A folding arm is held by a steel lever. Design the piece that stops the shut lever from lifting until someone presses it with a thumb. It must engage by itself when the lever closes.

It sits on a flat land, 14.7 mm wide at its end. Take the land's end as x 0 and its surface as y 0; an M4 thread lies at x -9. The lever's 2 mm web passes above, with a window 20 mm wide. The window's edge is at x 4.5, y 20 on the inside and x 5.1, y 21.9 on the outside. The lever turns about a pin at x -39.2, y 21.1. Beyond x 0 the land steps down by only 1.8 mm, to the seat of a sensor.

There is no load in normal flight, only vibration, sun, dust and fertiliser. It is worked several times a day. Four per aircraft, 120,000 a year.

The part has to be hook, spring and thumb tab at once, so I mould it in acetal, which bends repeatedly without taking a set.

A leaf 1.8 mm thick and 14 mm wide rises 19 mm from a 3 mm foot. It stands 0.2 mm clear of the window's edge, and its barb reaches 1.7 mm past the outer edge. To let the web's inner edge pass, it bends 2.3 mm, which strains the root by 1.5 × 1.8 × 2.3 / 19² = 1.7%. Acetal should bear that daily; a cycling test must confirm it. A 1.2 mm radius eases the root.

The barb's top slopes, so that the closing lever can push it aside. The window's inner edge swings at 43.7 mm round the lever's pin. If the flat top leaned back only 0.5 mm from the leaf, its front corner would stand 43.9 mm from the pin, and the web would land 0.2 mm onto the blunt top and could jam there. So the top leans back 1.5 mm, with its corners at x 1.0 and 2.8. The front one stands 42.9 mm from the pin; the edge passes 0.8 mm in front of it and meets the slope. The same 7 mm above the hook gives the thumb its hold. One screw would let the foot turn, so a lip hangs 1.6 mm over the land's end. The profile is drawn from the middle to both sides, and the screw hole is drilled afterwards.

The model, in build123d:

```python
"""Safety catch. A springy hook that snaps through the shut lever; a thumb bends it back before the lever will lift."""

from collections import namedtuple
from math import radians, sin, tan
from build123d import *

LEAST_DRAFT = 0.55
PIN_PRESS = 0.03
SIDES = (-1, 1)
LATCH_PIVOT = (57, 73)
LATCH_LIE = -18
LEVER_T = 2
LEVER_WEB = 12
LEVER_WINDOW = (19, 42, 10)
SAFETY_SEAT = (96, 51.5)
SAFETY_SCREW_X = 87
SAFETY_W = 14
SAFETY_T = 1.8
SAFETY_BARB = 2.5
HERE = Location()
Y = Vector(0, 1, 0)
CUT = Mode.SUBTRACT
ASIDE = Mode.PRIVATE
PITCH = {3: 0.5, 4: 0.7, 5: 0.8, 6: 1.0, 8: 1.25}


def at(place, *point):
    return (place * Pos(*point)).position


def facing(point, direction, x_dir=None):
    return Plane(point, x_dir=x_dir, z_dir=direction).location


Bore = namedtuple("Bore", "at along d depth kind fine", defaults=["clear", None])


def corners(points, r=0):
    """Start, middle and end of the arc that rounds each corner (x, y) or (x, y, radius)."""
    spots, arcs = [Vector(p[0], p[1]) for p in points], []
    for k, p in enumerate(spots):
        a, b = (spots[k - 1] - p).normalized(), (spots[(k + 1) % len(spots)] - p).normalized()
        radius, half = points[k][2] if len(points[k]) > 2 else r, radians(a.get_angle(b)) / 2
        run = radius / tan(half)
        arcs.append((p + a * run, p + (a + b).normalized() * (radius / sin(half) - radius), p + b * run) if radius else (p, p, p))
    return arcs


def outline(points, r=0):
    """A sketch through corner points, each rounded."""
    area = sum(p[0] * q[1] - p[1] * q[0] for p, q in zip(points, [*points[1:], points[0]]))
    arcs, edges = corners(points if area > 0 else points[::-1], r), []
    for arc, following in zip(arcs, [*arcs[1:], arcs[0]]):
        if arc[0] != arc[2]:
            edges.append(Edge.make_three_point_arc(*arc))
        if arc[2] != following[0]:
            edges.append(Edge.make_line(arc[2], following[0]))
    return Face(Wire(edges))


def feature(solid, on, mode):
    solid = on * solid
    if mode != ASIDE:
        add(solid, mode=mode)
    return solid


def pad(sketch, z0, z1, draft=0, on=HERE, mode=Mode.ADD):
    """Extrudes a sketch from z0 to z1, narrowing by the draft."""
    rise = (0, 0, abs(z1 - z0))
    solid = Solid.extrude_taper(sketch, rise, draft) if draft else Solid.extrude(sketch, rise)
    return feature(solid if z1 > z0 else solid.mirror(Plane.XY), on * Pos(0, 0, z0), mode)


def turned(profile, on=HERE, mode=Mode.ADD):
    """Revolves a profile of (radius, z) about z."""
    return feature(Solid.revolve(Plane.XZ * outline(profile), 360, Axis.Z), on, mode)


def drill(bores):
    """Drilled, reamed and tapped holes; a tapped one has its pilot and the drill's point under it."""
    for b in bores:
        r, profile = (b.d - PIN_PRESS * (b.kind == "press")) / 2, [(0, b.depth)]
        if b.kind == "tap":
            pitch = b.fine or PITCH[b.d]
            core, floor = (b.d - pitch) / 2, b.depth + 2 * pitch
            profile = [(core, b.depth), (core, floor), (0, floor + 0.6 * core)]
        turned([(0, -1.5), (r, -1.5), (r, b.depth), *profile], facing(b.at, b.along), CUT)


SAFETY = Pos(*SAFETY_SEAT, 0) * Rot(Z=-LEAST_DRAFT)
WINDOW_EDGE = [at(SAFETY.inverse() * Pos(*LATCH_PIVOT, 0) * Rot(Z=LATCH_LIE), LEVER_WINDOW[1], LEVER_WEB + t, 0) for t in (0, LEVER_T)]
SAFETY_FOOT, SAFETY_FACE, SAFETY_HOOK = 3, WINDOW_EDGE[0].X - 0.2, WINDOW_EDGE[1].Y + 0.1
SAFETY_BORES = [Bore((SAFETY_SCREW_X - SAFETY_SEAT[0], SAFETY_FOOT, 0), -Y, 4.3, 5)]
cast = False

face, back, hook = SAFETY_FACE, SAFETY_FACE - SAFETY_T, SAFETY_HOOK
# The top leans back behind the swing of the window's edge, so that the closing lever meets the slope
profile = [(-14.5, 0), (0.2, 0, 0.2), (0.2, -1.6), (face, -1.6), (face, hook, 0.3), (face + SAFETY_BARB, hook), (face + SAFETY_BARB, hook + 1),
           (face - 1.5, hook + 8), (back - 1.5, hook + 8), (back, hook), (back, SAFETY_FOOT, 1.2), (-14.5, SAFETY_FOOT)]
with BuildPart() as catch:
    for f in SIDES:
        pad(outline(profile), 0, f * SAFETY_W / 2, LEAST_DRAFT)
    if not cast:
        drill(SAFETY_BORES)

result = catch.part
```
